On a 1:50 truck model this plate carries the trailer's front end and pulls it by a kingpin.

Datum: kingpin axis, floor level; x rearward, y right, in mm.
- The trailer rests on it at z 28.5 and turns 130° each way.
- Kingpin: 2.5 diameter down to z 24.6, with a 1.8 diameter groove from z 26.2 to 28.0.
- The pin enters from above by hand. It must not leave when towed, backed or lifted straight up.
- Frame lugs: y ±4.5 to ±8.5, x ±3.5, drafted to x ±3.44 at their top, z 26.5. Pins with a 2 mm shoulder stand out of them at x 0, z 24.8, with 2.1 mm between lug and pin head.
- The plate rocks at least 8° fore and aft.
- Load: 10 N down. 10,000 a year, painted, used indoors.

The grooved pin suggests a keyhole, which needs no moving jaw. A 2.7 mm hole lets the pin in 2.6 mm left of centre, where its foot still clears the frame lug. A 2 mm slot leads to the middle. There the pin's shoulder drops 0.5 mm into a recess 0.7 mm deep. Towing and backing press it against the recess, which holds it even when a swung trailer pulls along the slot, and straight lift ends after 0.8 mm, when the foot meets the plate.

The plate is 1.5 mm thick, so 0.8 mm remains under the recess. That is thin for a casting, but the trailer's weight rests on the plate's top, not on this ledge.

Ears 1.5 mm thick fit between lug and pin head, drilled 2.1 mm. The underside at z 27 meets the lugs' corners after about 8.7° of rocking.

It is die-cast zinc, parted under the plate. The forked rear edge is for looks.

CAD program (CadQuery, mm):

```python
"""Fifth wheel. A forked plate that rocks on two pins, with a keyhole and a recessed seat for the kingpin"""

import cadquery as cq

DRAFT = 1
PLAY = 0.2
PIN_FREE = 2.1
SADDLE_PIVOT_Z, SADDLE_Z, SADDLE_EAR_Y = 24.8, (27, 28.5), (8.7, 10.2)  # the fifth wheel
KINGPIN = 2.5
KINGPIN_NECK = 1.8
KINGPIN_DROP = 0.5
KEYHOLE_Y = -2.6  # the way in lies to one side, where neither towing nor backing takes the pin

half = SADDLE_EAR_Y[1]
thickness = SADDLE_Z[1] - SADDLE_Z[0]
ear_y = sum(SADDLE_EAR_Y) / 2
ear_width = SADDLE_EAR_Y[1] - SADDLE_EAR_Y[0]

# One ear: a block with a round end, drafted downwards from the plate
ear_envelope = (
    cq.Workplane(cq.Plane((0, ear_y, SADDLE_Z[0]), (1, 0, 0), (0, 0, -1)))
    .rect(4, ear_width)
    .extrude(SADDLE_Z[0] - (SADDLE_PIVOT_Z - 2), taper=DRAFT)
)
ear_end = (
    cq.Workplane("XZ", origin=(0, SADDLE_EAR_Y[0], SADDLE_PIVOT_Z))
    .circle(3.8 / 2)
    .extrude(-ear_width)
)
ear = (
    cq.Workplane("XY", origin=(0, ear_y, SADDLE_PIVOT_Z))
    .rect(4, ear_width)
    .extrude(SADDLE_Z[0] - SADDLE_PIVOT_Z)
    .union(ear_end)
    .intersect(ear_envelope)
)

# The forked plate
outline = (
    cq.Sketch()
    .polygon([
        (-8, -5), (-4, -half), (4, -half), (11, -7), (11, -4.5), (3.2, 0),
        (11, 4.5), (11, 7), (4, half), (-4, half), (-8, 5), (-8, -5),
    ])
    .vertices()
    .fillet(1)
)
plate = (
    cq.Workplane("XY", origin=(0, 0, SADDLE_Z[0]))
    .placeSketch(outline)
    .extrude(thickness, taper=2)
)

# The keyhole and the recessed seat
slot = (
    cq.Workplane("XY", origin=(0, KEYHOLE_Y / 2, SADDLE_Z[0]))
    .slot2D(abs(KEYHOLE_Y) + KINGPIN_NECK + PLAY, KINGPIN_NECK + PLAY, 90)
    .extrude(thickness)
)
entry = (
    cq.Workplane("XY", origin=(0, KEYHOLE_Y, SADDLE_Z[0]))
    .circle((KINGPIN + PLAY) / 2)
    .extrude(thickness)
)
seat = (
    cq.Workplane("XY", origin=(0, 0, SADDLE_Z[1]))
    .circle((KINGPIN + PLAY) / 2)
    .extrude(-(KINGPIN_DROP + PLAY))
)

# The pin holes, one from each side of the vehicle
pin_holes = (
    cq.Workplane("XZ", origin=(0, 0, SADDLE_PIVOT_Z))
    .circle(PIN_FREE / 2)
    .extrude(half + 1, both=True)
)

result = (
    plate
    .union(ear)
    .union(ear.mirror("XZ"))
    .cut(slot)
    .cut(entry)
    .cut(seat)
    .cut(pin_holes)
)
```
